Three bearings carry the tilting head of a welding machine and the pinion that drives it. One housing design should serve all three places. Depths are measured from the head side of the pedestal plate.

1. The plate is 15.9 mm thick, with a 106 mm bore and six M6 threads on a 120 mm circle.
2. The bearing is 50 x 90 x 28 mm, self-aligning, and starts 1.3 mm deep. It goes in from the head side. A sleeve from the other side must be able to reach its inner ring.
3. At one place a 62 mm ring follows the bearing, and a turning hub of 76 mm, which is slid in sideways past the housing's end, starts at 32.3 mm. At another, a worm passes 74 mm from the axis, from 31.3 mm deep. There and at the third place, the pedestal's top wall lies 71.2 mm from the axis, from 15.9 mm deep.
4. Radial load is up to 20 kN, turning slowly.
5. 720 a year.

The turning hub settles the length. At 31.5 mm the housing ends 0.8 mm short of it, and the six screws are countersunk so that nothing stands out.

It is turned from thick C45 tube, with spigot and bearing seat in one chucking, so the two are concentric. The spigot is 105.9 mm for the 106 mm bore. The seat is 0.03 mm under 90 mm and holds the outer ring tight. At 20 kN its mean pressure is 20,000 / (90 x 28) = 8 MPa.

Behind the bearing a 2.2 mm lip narrows to 80 mm. It stops the outer ring, clears the 62 mm ring by 9 mm all round, and leaves room for the mounting sleeve. The flange is 138 mm across: enough to surround the screw heads, 5 mm clear of the worm and 2.2 mm clear of the top wall, which leaves no room for a larger one.

CAD program (CadQuery, mm):

```python
"""Trunnion housing."""

import cadquery as cq

PLATE_16 = 15.88
LEAD_IN = 0.5
PLAY = 0.06
HOUSED = 0.03
CLEAR = {3: 3.4, 4: 4.5, 5: 5.5, 6: 6.6, 8: 9, 10: 11, 12: 13.5}
SUNK_HEAD = 2.24
PED_X = 354
PED_W = 88.9
PED_MID = PED_X + PLATE_16 + PED_W / 2
TRUNNION_BEARING = (50, 90, 28)
HOUSING_D, HOUSING_FLANGE, HOUSING_L, HOUSING_BORE = 106, 138, 31.5, 80
HOUSING_SCREWS = (120, 6, 30)  # pitch circle diameter, count, first angle
WORM_WHEEL_W = 36
WORM_WHEEL_HUB_L = 46
SUPPORT_T = 3
WORM_WHEEL_MID = PED_MID - PED_X  # this and the next from the head side of the pedestal plate
BEARING_INSET = WORM_WHEEL_MID + WORM_WHEEL_W / 2 - WORM_WHEEL_HUB_L - SUPPORT_T - TRUNNION_BEARING[2]

seat = BEARING_INSET + TRUNNION_BEARING[2]
spigot_r = HOUSING_D / 2 - PLAY
bearing_r = (TRUNNION_BEARING[1] - HOUSED) / 2

housing = (
    cq.Workplane("XZ")
    .polyline([
        (spigot_r, 0),
        (spigot_r, PLATE_16),
        (HOUSING_FLANGE / 2, PLATE_16),
        (HOUSING_FLANGE / 2, HOUSING_L),
        (HOUSING_BORE / 2, HOUSING_L),
        (HOUSING_BORE / 2, seat),
        (bearing_r, seat),
        (bearing_r, 0),
    ])
    .close()
    .revolve(360, (0, 0), (0, 1))
)

# the square outer corners are chamfered: both ends of the spigot face, the shoulder bore and the flange
housing = housing.faces("<Z").edges().chamfer(LEAD_IN)
housing = housing.edges(cq.selectors.RadiusNthSelector(0)).chamfer(LEAD_IN)
housing = housing.edges(cq.selectors.RadiusNthSelector(-1)).chamfer(LEAD_IN)

screw_circle, screw_count, screw_first = HOUSING_SCREWS
housing = (
    housing.faces(">Z")
    .workplane(origin=(0, 0, HOUSING_L))
    .polarArray(screw_circle / 2, screw_first, 360, screw_count)
    .cskHole(CLEAR[6], SUNK_HEAD * 6, 90)
)

result = housing
```
